- Front face of a laboratory instrument's control panel: ten keys and a display opening, sealed against spills.
- Datum: x across, y up the slope, z 0 on the panel's surface.
- It is bonded into a recess: x ±51.4, y −0.4 to 160.8, corners R 2.4, floor at z −0.3.
- Key switches: plungers 3.5 mm across, tops at z 0, travel 0.25. Arrow keys at (0; 11.5, 27, 43) and (±25, 27); run keys at (0, 59.5), (±23, 53.5), (±41, 43).
- Under each key the panel has a 10 mm hole, centred 0.5 further up the slope.
- For the display and its pane the panel has an opening of 79 x 68, centred at (0, 108).
- Display centred at (0, 107.5), needing a clear field of 74 x 55. A clear pane, 78 x 63 x 0.5, is bonded underneath over that field.
- A finger presses with about 5 N; the surface is wiped with 70% ethanol.
- 1,000 a year.

A single sheet without gaps round the keys keeps liquid out and wipes clean. I use polycarbonate foil 0.3 mm thick, which lies flush in the recess. It is formed over a tool and cut to 102 × 160 mm, which leaves 0.4 mm at the sides and 0.6 mm at the ends.

The plungers stand 0.3 mm above the recess floor, so a flat foil would rest on them and press the switches. Each key is therefore embossed by 0.4 mm, which leaves 0.1 mm over the plunger. A stroke then takes 0.35 mm of those 0.4.

Arrow keys are 17 × 13 mm and run keys 13 mm round, so the two groups differ to the touch. Every key reaches at least 0.9 mm past its hole, and the flat foil round it stays bonded.

The display opening is 74 × 55 mm. The pane overlaps it by 2 mm at the sides and 4 mm above and below, which is the bonding land. How the embossed edges bear ethanol is to be tested.

The model, in OpenSCAD:

```openscad
// Keypad foil.

$fn = 96;

FOIL_W = 102;
FOIL_L = 160;
FOIL_T = 0.3;
EMBOSS = 0.4;
ARROW_KEYS = [[0, 27], [0, 43], [0, 11.5], [-25, 27], [25, 27]];
RUN_KEYS = [[-41, 43], [-23, 53.5], [0, 59.5], [23, 53.5], [41, 43]];
SCREEN_Y = 107.5;
SCREEN = [74, 55];
TAPER = 60;
eps = 0.01;

// A centred rectangle with corners of radius r.
module area(size, r) {
    offset(r = r)
        square([size[0] - 2 * r, size[1] - 2 * r], center = true);
}

// A round key that narrows upwards, with a short straight foot below its base.
module key(r) {
    cylinder(h = EMBOSS, r1 = r, r2 = r - EMBOSS * tan(TAPER));
    translate([0, 0, -eps])
        cylinder(h = 2 * eps, r1 = r, r2 = r - eps * tan(TAPER));
}

// The ten embossed keys on the foil's face that lies at height z.
module foil_side(z) {
    r = 6.5 + 0.25 * z;
    translate([0, 0, z]) {
        for (p = ARROW_KEYS)
            translate(p)
                hull()
                    for (x = [-2, 2])
                        translate([x, 0, 0])
                            key(r);
        for (p = RUN_KEYS)
            translate(p)
                hull()
                    key(r);
    }
}

difference() {
    union() {
        translate([0, 0, -FOIL_T])
            linear_extrude(FOIL_T)
                difference() {
                    translate([0, FOIL_L / 2 + 0.2])
                        area([FOIL_W, FOIL_L], 2);
                    translate([0, SCREEN_Y])
                        area(SCREEN, 1);
                }
        foil_side(0);
    }
    foil_side(-FOIL_T);
}
```
